Two of these blades make a propeller, 1,194 mm across, that turns clockwise seen from above on a farm drone; each pivots 55 mm from the shaft on a fixed steel bush 12 mm across, between hub plates 20 mm apart, from which two 1.2 mm washers and a spring washer squeezed to 0.6 mm take their share. The pair lifts 224 N at 1,890 rpm with 13.1 N m, and 451 N at 2,700 rpm with at most 28 N m from the motor. Blades swing straight under their own pull and fold by hand at least 90° either way for transport, they work in rain and spray, and 16,000 are needed a year.

The washers leave 17 mm between the plates, and that is the eye's height. From the pivot to the tip is 597 - 55 = 542 mm.

I mould the blade in PBT with 30% glass, which stays stiff when wet. Seen from above, the chord grows from 29 mm at the neck to 103 mm and falls to 20 mm at the tip, while the pitch rises to 23° and then eases to 11.5°. The blade rises 27 mm towards its tip, close to the line of lift and pull together, so the neck hardly bends.

The pull at full speed is about 5.5 kN by estimate. The eye is 36 mm across; solid, it would sink in the mould, so a 3 mm groove in each face cores it and leaves a whole ring round the bush, 5.4 mm thick where it takes the pull and about 4 mm towards the blade, where flutes begin. The section left carries about 17 MPa on average. The bore's edge sees several times that, so the first blades need a pull test. Three flutes core the neck from below. They leave about 180 mm² of it, which carries about 30 MPa on average, more than the eye does, so the pull test must grip the blade beyond the flutes and load the neck too.

The model, in CadQuery:

```python
"""Blade CW."""

import math
import cadquery as cq


def sin(degrees):
    return math.sin(math.radians(degrees))


def cos(degrees):
    return math.cos(math.radians(degrees))


def tan(degrees):
    return math.tan(math.radians(degrees))


X = cq.Vector(1, 0, 0)
PROP_D = 1194
PIVOT_R = 55
EYE_D = 36
EYE_H = 17
BUSH_D = 12
BLADE_L = PROP_D / 2 - PIVOT_R
BLADE_FROM, CAMBER, BLADE_NOSE, BLADE_SECTIONS = 10, 0.03, 0.75, [  # at even steps: chord seen from above, upright thickness, pitch angle, rise, sweep back
    (29, 15, 0, 0, 0), (44, 8.5, 10, 2, 2), (78, 5.8, 20, 4, 7), (99, 5.4, 23, 5.5, 11), (103, 5.4, 22.5, 7, 11), (101, 5.4, 21, 9, 10.5), (97, 5.3, 19, 11, 9.5), (92, 5.1, 17.5, 13, 9),
    (86, 4.9, 16, 15, 8), (79, 4.6, 15, 17, 7), (71, 4.3, 14, 19, 6.5), (63, 3.9, 13.5, 21, 6), (54, 3.4, 12.5, 23, 6), (42, 2.8, 12, 25, 7), (20, 1.8, 11.5, 27, 11)]
BLADE_ROWS = [(BLADE_FROM + k * (BLADE_L - BLADE_FROM) / (len(BLADE_SECTIONS) - 1), *row) for k, row in enumerate(BLADE_SECTIONS)]
EYE_GROOVE_R, EYE_GROOVE_W, EYE_GROOVE_FROM, EYE_WEB, EYE_BLEND = 13, 3, 62, 3.5, 1.2  # the eye is cored along its pull, so that a whole ring stays round the bush
FLUTE_FROM, FLUTE_R, FLUTE_TOPS = 11, 1.8, (4, 1.7, -0.5)  # from the pivot; their tops lie so far above the first three chords
BLADE_EDGE = 0.5  # the trailing edge stays so thick that it fills


def chord_point(row, hand, ahead, above=0):
    """A point of a blade's section, so far ahead of the chord's middle and above the chord."""
    x, _, _, angle, rise, back = row
    return cq.Vector(x, hand * (ahead - back), rise + (ahead - back) * tan(angle) + above)


def aerofoil(row, hand):
    chord, thick = row[1:3]
    taper = min(row[0] / 130, 1)  # the neck's oval grows into a cambered section

    def point(a):
        off_camber = (thick - BLADE_EDGE) / 2 * cos(a) * (1 + BLADE_NOSE * taper * sin(a)) + BLADE_EDGE / 2 * max(-1, min(4 * cos(a), 1))
        return chord_point(row, hand, chord / 2 * sin(a), off_camber + CAMBER * taper * chord * cos(a) ** 2)

    # back, leading edge, face, trailing edge
    return cq.Wire.assembleEdges([cq.Edge.makeSpline([point(a + (b - a) * k / 4) for k in range(5)], parameters=list(range(5)))
                                  for a, b in ((-60, 60), (60, 120), (120, 240), (240, 300))])


def groove_outline(z, w):
    """The eye's groove at a height: an arc slot of width w, open towards the blade."""
    a, inner, outer = EYE_GROOVE_FROM, EYE_GROOVE_R - w / 2, EYE_GROOVE_R + w / 2
    tip_x = EYE_GROOVE_R * cos(a) + w / 2 * sin(a)
    tip_y = EYE_GROOVE_R * sin(a) - w / 2 * cos(a)
    return (
        cq.Workplane("XY", origin=(0, 0, z))
        .moveTo(outer * cos(a), outer * sin(a))
        .threePointArc((-outer, 0), (outer * cos(a), -outer * sin(a)))
        .threePointArc((tip_x, -tip_y), (inner * cos(a), -inner * sin(a)))
        .threePointArc((-inner, 0), (inner * cos(a), inner * sin(a)))
        .threePointArc((tip_x, tip_y), (outer * cos(a), outer * sin(a)))
        .wire()
        .val()
    )


def flute(hand, ahead):
    """Cores the neck from below: it begins round in the eye, and runs out in the blade."""
    corners = [(0, 0.07, 0), (0, -0.07, 0), (-0.5, -0.08, -15), (-0.5, 0.08, -15)]  # along, across in chords, up
    start = math.sqrt(FLUTE_FROM ** 2 - (ahead * BLADE_SECTIONS[0][0]) ** 2) - BLADE_FROM
    core = cq.Solid.makeLoft([cq.Wire.makePolygon([chord_point(row, hand, (ahead + across) * row[1], top + dz) + X * (along + dx) for dx, across, dz in corners], close=True)
                              for row, top, along in zip(BLADE_ROWS, FLUTE_TOPS, (start, 2.5, 2.5))], True)
    return cq.Workplane(obj=core).faces("<X").edges("not <Z").fillet(FLUTE_R)


hand = -1

half = EYE_H / 2
eye = (
    cq.Workplane("XZ")
    .moveTo(1 - EYE_D / 2, half)
    .lineTo(0, half)
    .lineTo(0, -half)
    .lineTo(1 - EYE_D / 2, -half)
    .threePointArc((-EYE_D / 2, 0), (1 - EYE_D / 2, half))
    .wire()
    .revolve(360, (0, 0, 0), (0, 1, 0))
)
blade = cq.Workplane(obj=cq.Solid.makeLoft([aerofoil(row, hand) for row in BLADE_ROWS]))

# the blend runs where the neck leaves the eye
part = (
    eye.union(blade)
    .edges(cq.selectors.BoxSelector((0, -EYE_D, -EYE_H), (EYE_D, EYE_D, EYE_H), boundingbox=True))
    .fillet(EYE_BLEND)
)
part = part.cut(cq.Workplane("XY", origin=(0, 0, -half)).circle((BUSH_D + 0.2) / 2).extrude(EYE_H))

# the grooves narrow from their mouths by a draft of 1 degree
depth = (EYE_H - EYE_WEB) / 2
groove = cq.Workplane(obj=cq.Solid.makeLoft([
    groove_outline(-half, EYE_GROOVE_W),
    groove_outline(-half + depth, EYE_GROOVE_W - 2 * depth * tan(1)),
], True))
part = part.cut(groove).cut(groove.mirror("XY"))

for ahead in (-0.24, 0, 0.24):
    part = part.cut(flute(hand, ahead))

result = part
```
